- 3,000 a year are needed of a cover for the toothed edge of an endless steel saw band, to protect hands and teeth until the band is fitted.
- The band is a 4400 mm loop, 1.1 mm thick. Measured from the tooth tips: the teeth lean to both sides and are 1.7 mm across at the tips; the gullets and the lean end 2.6 mm down; below that both faces are flat and oiled, to the back edge at 34 mm.
- It is fitted on the open hoop, 1400 mm across. The band is then folded into three rings, with bends of 193 to 257 mm radius, and may be stored so for 12 months.
- It must stay on when the parcel is shaken, and come off by gloved hand without tools.
- No tooth may be left bare anywhere round the loop.
- Mass: 0.25 kg at most.

A thin channel that grips the flat steel behind the teeth needs no fastener and peels off from one end. LDPE is soft enough to spring over the band and does not blunt the tips. With 0.8 mm walls it weighs 0.09 kg.

It is extruded as straight channel and cut to length. The fold holds its 4 mm width at 2 / 193 = 1% strain throughout storage, which LDPE bears without harm, so it needs no bending beforehand. The die also forms the lips.

They stand 0.7 mm apart when free, so the band springs each by 0.2 mm. At an estimated 5 N per metre of lip and a friction of 0.1 on oiled steel, that holds roughly 4 N against a weight of 0.9 N, still to be tested. The leaning teeth also catch behind the lips.

Inside, 2.4 mm clears the 1.7 mm teeth, and the middle of the rounded floor lies 1 mm beyond the tips. One end is spread to lap 30 mm over the other, then closes onto the band over a further 30 mm. LDPE shrinks by about 0.19 mm per metre and °C more than steel, so cooling by 20 °C takes 4.4 x 0.19 x 20 = 17 mm. With a lap of 5 mm that opens a gap of 12 mm, with two or three teeth bare; with 30 mm the ends still lap by 13 mm.

The part in CadQuery (millimetres):

```python
"""Tooth guard, drawn in place along the folded band.

In the flat, x runs along the band, y from the band's middle to the teeth (tips at y = 17), and z towards the inside of the rings.
"""

from itertools import accumulate, pairwise
from math import cos, degrees, pi, radians, sin
import cadquery as cq

LENGTH = 4400
WIDTH = 34
TIP_LINE = WIDTH / 2
GUARD_HEIGHT, GUARD_WIDTH = 13, 4
GUARD_WALL, TIP_ROOM = 0.8, 1
BEAD, NECK, SHOULDER = 1.4, 2.2, 3.7  # the bead's diameter; how far below the rim the lean begins and ends
LIP_GAP = 0.7  # drawn free: the band springs each lip by 0.2, and the set teeth catch behind them
GUARD_BACK = TIP_LINE + TIP_ROOM + GUARD_WALL
GUARD_START, LAP, LAP_STEP, LAP_RUN = 600, 30, 2, 30  # the lap outlasts the 17 mm that cold takes off the guard
LAP_SPREAD = (GUARD_WIDTH - LIP_GAP) / 2 + 0.05
GUARD_END = GUARD_START + LENGTH + LAP
COIL = [(193, 2.9), (247, 1.1), (231, 0.6), (223, 2.7), (241, 2.1), (226, -0.4),
        (224, -0.5), (222, 0.0), (222, -2.2), (198, -2.0), (257, -2.3), (243, -1.2),
        (224, -2.1), (248, 0.2), (232, 0.2), (231, -0.1), (232, 0.6)]
ARC = LENGTH / len(COIL)
FLAT = 6


def along_arc(run, radius, skew):
    """The move from an arc's start: half a flat, a helix, half a flat."""
    lead = min(run, FLAT / 2)
    bent = min(run - lead, ARC - FLAT)
    turn, climb = degrees(bent * cos(radians(skew)) / radius), bent * sin(radians(skew))
    helix = (cq.Location((0, 0, 0), (0, 0, 1), skew)
             * cq.Location((0, -climb, radius))
             * cq.Location((0, 0, 0), (0, 1, 0), -turn)
             * cq.Location((0, 0, -radius))
             * cq.Location((0, 0, 0), (0, 0, 1), -skew))
    return cq.Location((lead, 0, 0)) * helix * cq.Location((run - lead - bent, 0, 0))


ARC_STARTS = list(accumulate(COIL, lambda at, arc: at * along_arc(ARC, *arc), initial=cq.Location()))


def on_band(x):
    """Where the flat's axes at x lie in the folded band."""
    n, run = divmod(x % LENGTH, ARC)
    return ARC_STARTS[int(n)] * along_arc(run, *COIL[int(n)])


def across(x):
    """The plane of the band's section at x."""
    return on_band(x) * cq.Location(cq.Plane.named("YZ"))


def stations(start, end, steps):
    return [start + (end - start) * n / steps for n in range(steps + 1)]


def guard_section(opened=0):
    """Shut on the band (0), or spread over the guard's other end (1)."""
    spread, bottom = opened * LAP_SPREAD, GUARD_BACK + opened * LAP_STEP
    rim, foot = bottom - GUARD_HEIGHT, bottom - GUARD_WIDTH / 2
    lip_z, shoulder_z, foot_z = LIP_GAP / 2 + spread, GUARD_WIDTH / 2 + spread, GUARD_WIDTH / 2 + spread / 2
    outside = [(foot, foot_z), (rim + SHOULDER, shoulder_z), (rim + NECK, lip_z + GUARD_WALL),
               (rim + BEAD, lip_z + GUARD_WALL)]
    inside = [(foot, foot_z - GUARD_WALL), (rim + SHOULDER + GUARD_WALL / 4, shoulder_z - GUARD_WALL),
              (rim + NECK + GUARD_WALL / 4, lip_z), (rim + BEAD / 2, lip_z)]
    other_outside = [(y, -z) for y, z in outside]
    other_inside = [(y, -z) for y, z in inside]

    section = cq.Workplane("XY").moveTo(*outside[0])
    for point in outside[1:]:
        section = section.lineTo(*point)
    section = section.threePointArc((rim, lip_z + BEAD / 2), inside[-1])
    for point in inside[-2::-1]:
        section = section.lineTo(*point)
    section = section.threePointArc((bottom - GUARD_WALL, 0), other_inside[0])
    for point in other_inside[1:]:
        section = section.lineTo(*point)
    section = section.threePointArc((rim, -lip_z - BEAD / 2), other_outside[-1])
    for point in other_outside[-2::-1]:
        section = section.lineTo(*point)
    return section.threePointArc((bottom, 0), outside[0]).wire().val()


def along_band(section, start, end):
    """That section along the band, in as many spans as the fold has arcs."""
    return [cq.Solid.makeLoft([section.moved(across(x)) for x in stations(*span, 16)])
            for span in pairwise(stations(start, end, len(COIL)))]


shut = GUARD_START + LAP + LAP_RUN
lap = cq.Solid.makeLoft(
    [guard_section(sin(min((shut - x) / LAP_RUN, 1) * pi / 2) ** 2).moved(across(x))
     for x in stations(GUARD_START, shut, 18)])

result = cq.Workplane(obj=lap.fuse(*along_band(guard_section(), shut, GUARD_END), glue=True))
```
